A switch case has two end pans standing proud of a recessed middle. A pair of these parts ties the pans together across the gap, one near the top and one near the bottom, so that the ends do not spread when the case is lifted or hung.

- Bears on the pans' flat rear faces, which lie in one plane and end at the 600 mm wide recess.
- Fixed by one M8 screw in each pan, 720 mm apart; the first is 104 mm from the recess, the second 16 mm.
- Pull: take the whole hung load, 1,200 N, on one part.
- Room: 60 mm wide and 20 mm thick, behind the pans. Toward the case's nearer wall, top or bottom, it ends 14 mm from the screws' line, where the wall's 1.5 mm thick lip lies on the pans.
- Indoors, visible from the duct side, painted to match the case.
- Quantity: 800 a year.

Both seats lie in one plane, so a straight flat bar is enough and nothing has to be bent. I make it 782 x 25 x 3 mm in DC01, laser-cut and powder coated like the case. Its edge clears the wall's lip by 14 - 12.5 = 1.5 mm.

The weakest place is across a screw hole. With 9 mm holes for M8 there are 16 x 3 = 48 mm² left, so 1,200 N gives 25 MPa. That is far below what mild steel carries, and the part needs no better grade.

The bar runs 30 mm or more past each hole's centre, which keeps the screw well away from the end. The holes' 1 mm of play takes up the error between two welded pans 720 mm apart. A 1 mm radius on the corners takes off the sharp points.

The model, in OpenSCAD:

```openscad
// Strap.
// x runs from the outer end of the first pan, so the recess lies from 250 to 850.
// y = 0 is the pans' rear face, with the bar on its -y side; z = 0 is the screws' line.

$fn = 96;

BRACKET_T = 3;
STRAP_X = [114, 896];
STRAP_W = 25;
STRAP_SCREW_X = [146, 866];

// A rectangle between its edges.
module span(x0, x1, y0, y1) {
    translate([x0, y0])
        square([x1 - x0, y1 - y0]);
}

module circles(d, points) {
    for (p = points)
        translate(p)
            circle(d = d);
}

module outline() {
    difference() {
        offset(r = 1)
            offset(delta = -1)
                span(STRAP_X[0], STRAP_X[1], -STRAP_W / 2, STRAP_W / 2);
        circles(9, [for (x = STRAP_SCREW_X) [x, 0]]);
    }
}

rotate([90, 0, 0])
    linear_extrude(height = BRACKET_T)
        outline();
```
